A coreless motor of a toy robot drives a nylon spur wheel through this pinion, which must turn twice for each turn of the wheel. Taking the motor's front face as datum, its knurled 0.8 mm shaft stands out 3.8 mm, and the wheel, with 18 teeth of module 0.4 and 20°, lies 1.8 to 3.5 mm out, on an axis 5.52 mm from the shaft. The motor is fitted with the pinion already on, through a hole 4.9 mm across; it runs at 4,900 rpm and gives 0.13 mN m at stall, and 400,000 pinions are used a year.

Half the wheel's 18 teeth makes 9, few enough that standard teeth would be badly undercut at the root. The profile is therefore shifted outward by 0.3 of the module, which thickens the roots and explains the centre distance: 5.4 mm for the plain pair, plus 0.12. The tips are shortened slightly and measure 4.5 mm across, so the pinion passes the hole.

The tooth load is tiny, 0.13 / 1.8 = 0.07 N, so grip on the shaft decides the length. At 3 mm the pinion is wider than the 1.7 mm wheel and uses most of the shaft. The bore is 0.02 mm smaller than the shaft, with a lead-in at both ends, and the knurl bites into a wall of 1 mm under the teeth.

Acetal moulds such small teeth accurately, is springy enough not to split on the knurl, and runs well against nylon.

The model, in build123d:

```python
"""Pinion. z = 0 is its outer end, 3.7 mm out from the motor's front face, and z runs toward the motor."""

import math
from build123d import *

SHAFT_PRESS = 0.02  # on the diameter, under a knurl whose crests bite a further 0.06 and are drawn plain
LEAD_IN = 0.3
MODULE = 0.4
PRESSURE_ANGLE = 20
TOOTH_THINNING = 0.04
PINION_TEETH = 9
PINION_SHIFT = 0.3
PINION_W = 3
SHAFT_D = 0.8


def tip_radius(teeth, shift=0):
    return MODULE * (teeth / 2 + 1 + shift / 3)


def gear_outline(teeth, shift=0):
    """Involute teeth, one of them on +x; a shifted pinion has its tips shortened."""
    pitch_r, alpha = MODULE * teeth / 2, math.radians(PRESSURE_ANGLE)
    base_r, root_r, tip_r = pitch_r * math.cos(alpha), pitch_r - MODULE * (1.25 - shift), tip_radius(teeth, shift)
    involute = lambda r: math.tan(math.acos(min(base_r / r, 1))) - math.acos(min(base_r / r, 1))
    half = lambda r: (MODULE * (math.pi / 2 + 2 * shift * math.tan(alpha)) - TOOTH_THINNING) / (2 * pitch_r) + involute(pitch_r) - involute(r)
    at = lambda r, angle: (r * math.cos(angle), r * math.sin(angle))
    radii, step, edges = (base_r, (2 * base_r + tip_r) / 3, tip_r), 2 * math.pi / teeth, []
    for k in range(teeth):
        rising, falling = ([at(r, k * step + side * half(r)) for r in (root_r, *radii)] for side in (-1, 1))
        edges += [Edge.make_line(*rising[:2]), Edge.make_three_point_arc(*rising[1:]), Edge.make_line(rising[-1], falling[-1]),
                  Edge.make_three_point_arc(*falling[:0:-1]), Edge.make_line(*falling[1::-1]), Edge.make_line(falling[0], at(root_r, (k + 1) * step - half(root_r)))]
    return Face(Wire(edges))


def bored(d, z0, z1, blind=False):
    """A bore with a lead-in at each mouth, to be cut from a hub."""
    lead = min(LEAD_IN, d / 5)
    with BuildPart() as bore:
        with BuildSketch(Plane.XZ):
            end = [(d / 2, z1)] if blind else [(d / 2, z1 - lead), (d / 2 + lead * 0.6, z1)]
            Polygon((0, z0), (d / 2 + lead * 0.6, z0), (d / 2, z0 + lead), *end, (0, z1), align=None)
        revolve(axis=Axis.Z)
    return bore.part


with BuildPart() as pinion:
    extrude(gear_outline(PINION_TEETH, PINION_SHIFT), PINION_W)
    add(bored(SHAFT_D - SHAFT_PRESS, 0, PINION_W), mode=Mode.SUBTRACT)

result = pinion.part
```
